This piece is the centre of a two-axis foot joint under a driven strut. It links a fork below to a yoke above through four bought flexural pivots of 420 stainless steel, 6.35 mm in diameter.

Datum: the point where the two axes cross, at 90 degrees in one plane. The pivots' turning halves, 4.83 long, are bonded into your part. On the x axis they lie from 3.34 to 8.17 mm each side of the centre, and on the y axis from 0.14 to 4.97.

The fork's cheeks are 17.4 apart in x, and the yoke's 11 apart in y. The fork's floor is 5.5 below the axes; the yoke's roof is 6.8 above them. Each axis swings 15 degrees each way. The strut may push or pull with 309 N, square to both axes. Some runs are in deep cold. We build 18 a year.

With the pivot positions given, the part becomes a small block with two crossing bores. It is 16.4 x 10 mm, which covers the pivots' turning halves from end to end and leaves 0.5 mm to each cheek. The x pair is held all round over its full length. The y pair is not, for the x bore cuts into its seats: above and below they keep their whole length, but at the sides only the outer 1.8 mm.

The height is a balance. At 8.4 mm there is 1 mm of metal over and under each bore. At 15 degrees the upper edge rises to 4.2 cos 15 + 8.2 sin 15 = 6.2 mm, under a roof at 6.8.

Each pivot takes half the thrust. On the x pair that is 155 / (6.35 x 4.83) = 5 MPa on the bore. On the y pair the crossing bore takes away 9.3 of the 30.7 mm², which makes it 155 / 21.4 = 7.2 MPa. Both are low. I choose titanium because it shrinks in the cold nearly as the stainless pivots do, which spares the bond; aluminium would shrink about twice as much.

The block is milled, and each pair of seats is reamed right through at 6.37, so opposite pivots are in line. The 0.02 mm is room for the bond. The upright corners have a 1 mm radius.

The model, in CadQuery:

```python
"""Joint cross."""

import cadquery as cq

PIN_BOND = 0.02
CROSS_L, CROSS_W, CROSS_T, CROSS_R = 16.4, 10, 8.4, 1
FLEX_D = 6.35

FLEX_HOLE_D = FLEX_D + PIN_BOND

cross = (
    cq.Workplane("XY")
    .box(CROSS_L, CROSS_W, CROSS_T)
    .edges("|Z")
    .fillet(CROSS_R)
    .faces(">X")
    .workplane(origin=(0, 0, 0))
    .hole(FLEX_HOLE_D)
    .faces(">Y")
    .workplane(origin=(0, 0, 0))
    .hole(FLEX_HOLE_D)
)

result = cross
```
